We need the cross beam that joins the back frame of a load-carrying exoskeleton to its two hip units. Measure x backward from the hip axis, y from the middle and z up from the beam's underside.

- Hip units: flat tops against the underside, x = 165 to 209. Each must sit at y = 60, 67 or 74 on its side. Each has M5 threads at x = 174 and 200, 7 mm either side of its own middle, set from above.
- Frame: two upright ribs, 8 mm thick, stand on top at y = ±36, with M5 threads in their feet at x = 147 and 187. The deck is at z = 16.
- Parking stand: an M10 screw from below at x = 135, y = 0, reaching 14 mm in.
- Cables: four looms of up to 11 mm pass down at x = 186 and 201, y = ±8. Their holder sits on top, with M4 screws at x = 157, y = ±8.

Each hip brings up to 450 N upward and 107 N m fore and aft. It sees sweat and light rain. Ten a year.

The beam has to pass load from ribs to hip units and also set the hip width. I mill it from 16 mm 6061 plate and anodise it. The 450 N comes up at the hip axis, 187 mm ahead of the screws' middle, and can add 84 N m to the 107. 191 N m over screw rows 26 mm apart is 3.7 kN a screw, which needs no stronger alloy.

Three positions for screws 14 mm apart need five holes at 7 mm pitch in each of four rows. The holes leave only 1.5 mm between them, so separate counterbores would run together. One slot along each row, 10.6 mm wide, takes a washer at any hole, and leaves a 7.5 mm seat.

The ribs are screwed from below. Their heads sink into 6 mm counterbores, so that they don't stand out beside a hip unit, with 10 mm left above them.

A notch 56 mm wide, open to the rear, lets the looms through. In front, a round nose carries the M10 thread, tapped right through. The loom holder gets two blind M4 threads.

The part in CadQuery (millimetres):

```python
"""Pelvis beam."""

import math
import cadquery as cq

ROLL_Y = 67
DRUM_X = 165
HIP_INDEX = 7  # steps of the width setting
DRUM_SCREWS = [(x, z) for x in (-HIP_INDEX, HIP_INDEX) for z in (9, 35)]
BEAM_X0, BEAM_X1, BEAM_HALF, BEAM_T = 116, 209, 92, 16
COMB_SCREWS = [(157, -8), (157, 8)]
SPINE_X, SPINE_T = 132, 3
INSIDE_X = SPINE_X + SPINE_T
RIB_Y = 36
RIB_FEET = (147, 187)
POLE_X = 135
PITCH = {2: 0.4, 2.5: 0.45, 3: 0.5, 4: 0.7, 5: 0.8, 6: 1, 10: 1.5}
CLEAR = {2: 2.4, 2.5: 2.9, 3: 3.4, 4: 4.5, 5: 5.5, 10: 11}


def contour(circles):
    """The outline of a line drawn taut anticlockwise round circles (x, y, r); a negative radius is a hollow."""
    rings = [(cq.Vector(x, y), r) for x, y, r in circles]
    spans = []
    for (a, ra), (b, rb) in zip(rings, rings[1:] + rings[:1]):
        way, lean = (b - a).normalized(), (ra - rb) / (b - a).Length
        out = way * lean + cq.Vector(way.y, -way.x) * math.sqrt(1 - lean ** 2)
        spans.append((a + out * ra, b + out * rb))
    outline = cq.Workplane("XY").moveTo(spans[0][0].x, spans[0][0].y)
    for (_, end), (onward, _) in zip(spans, spans[1:] + spans[:1]):
        outline = outline.lineTo(end.x, end.y).tangentArcPoint((onward.x, onward.y), relative=False)
    return outline.close()


def tap(plane, points, d, depth):
    """A blind thread, with its core hole three pitches deeper."""
    return plane.pushPoints(points).cboreHole(d - PITCH[d], d, depth, depth + 3 * PITCH[d])


BEAM_SEAT, RIB_SEAT = 7.5, 10

half = [(BEAM_X1 - 6, 34, 6), (BEAM_X1 - 10, BEAM_HALF - 10, 10), (168, BEAM_HALF - 10, 10), (INSIDE_X + 14, 44, 14), (INSIDE_X - 8, 28, -8)]
beam = contour(
    [(176, 20, -8), *half, (POLE_X, 0, POLE_X - BEAM_X0), *[(x, -y, r) for x, y, r in half[::-1]], (176, -20, -8)]
).extrude(BEAM_T)

rows = sorted({(DRUM_X + along, side * ROLL_Y) for _, along in DRUM_SCREWS for side in (-1, 1)})
beam = (
    beam.faces(">Z").workplane(offset=BEAM_SEAT - BEAM_T, origin=(0, 0, 0))
    .pushPoints(rows)
    .slot2D(4 * HIP_INDEX + 10.6, 10.6, 90)
    .cutBlind(BEAM_T)
    .pushPoints([(x, y + k * HIP_INDEX) for x, y in rows for k in range(-2, 3)])
    .hole(CLEAR[5], BEAM_SEAT)
)

feet = [(x, side * RIB_Y) for x in RIB_FEET for side in (-1, 1)]
beam = (
    beam.faces("<Z").workplane(origin=(0, 0, 0))
    .pushPoints(feet)
    .cboreHole(CLEAR[5], 9.5, BEAM_T - RIB_SEAT)
)

beam = beam.faces(">Z").workplane(origin=(0, 0, 0)).pushPoints([(POLE_X, 0)]).hole(10)
beam = tap(beam, COMB_SCREWS, 4, 8.5)

result = beam
```
